- Job: lock a servo motor's angle sensor after it has been turned to its zero. Tightening mustn't move it off that angle.
- The sensor is a ring with a rim 37 across; behind the rim its body is 34 across and stands 11 out. It is put in first.
- The rim stands 0.15 proud of the casting around it.
- The casting has M3 threads on a 44 circle, at 75, 195 and 315° from the right, seen from the shaft end. Screw heads are 5.5 across.
- Room: 27 in radius from the shaft's axis. Leads lie close by.
- Load: only the sensor's own weight and vibration; dry inside.
- Volume: 6,000 a year.

Three separate claws would be simpler blanks, but each could turn with its screw and drag the sensor round. One ring under all three screws can turn only by the play in its holes: 0.2 mm a side at 22 mm from the axis, which is 0.5° either way from the middle and 1° from stop to stop. Tightening could still drag the sensor that far. So, with the screws in loosely, the ring is first turned clockwise, seen from their heads, until it bears on them; then they are tightened and the zero is read again.

The load is small, so 1.5 mm mild steel, DC01, is enough. A compound die pierces and blanks it in one stroke, and zinc plating protects it.

The 34.6 mm bore slips over the sensor's body with 0.3 mm a side and overlaps the rim by about 1.2 mm all round. Since the rim stands 0.15 mm proud, the ring presses on it before it can touch the casting.

The outline is a rounded triangle. It reaches 26 mm from the axis at the screws, enough to carry the whole of each head, and draws in to about 22 mm between them, which leaves the leads more room. The 3.4 mm holes only clear the screws.

CAD program (CadQuery, mm):

```python
"""Resolver clamp. One ring for all three screws: it can turn with them only by the play in its holes."""

import math
import cadquery as cq

CLEARANCE = {2.5: 2.9, 3: 3.4, 4: 4.5}
CLAMP_PCD = 44
CLAMP_ANGLE = 75
CLAMP_BORE = 34.6
CLAMP_T = 1.5
CLAMP_EAR, CLAMP_FLANK = (27, 4), (24, 20)  # the outline's corners: distance from the axis, radius


def polar(radius, angle):
    return radius * math.cos(math.radians(angle)), radius * math.sin(math.radians(angle))


def bolt_circle(pcd, count, first=0):
    return [polar(pcd / 2, first + 360 * i / count) for i in range(count)]


CLAMP_SCREWS = bolt_circle(CLAMP_PCD, 3, CLAMP_ANGLE)


def clamp_corners():
    return [polar(reach, CLAMP_ANGLE + 60 * k) for k, (reach, _) in enumerate([CLAMP_EAR, CLAMP_FLANK] * len(CLAMP_SCREWS))]


def corner_edges(body, reach):
    """The upright edges at a distance from the axis."""
    return body.edges("|Z").filter(lambda e: abs(math.hypot(e.Center().x, e.Center().y) - reach) < 1e-3)


clamp = cq.Workplane("XY").polyline(clamp_corners()).close().extrude(CLAMP_T)
for reach, radius in (CLAMP_EAR, CLAMP_FLANK):
    clamp = corner_edges(clamp, reach).fillet(radius)

clamp = (
    clamp.faces(">Z").workplane(origin=(0, 0, CLAMP_T))
    .hole(CLAMP_BORE)
    .pushPoints(CLAMP_SCREWS)
    .hole(CLEARANCE[3])
)

result = clamp
```
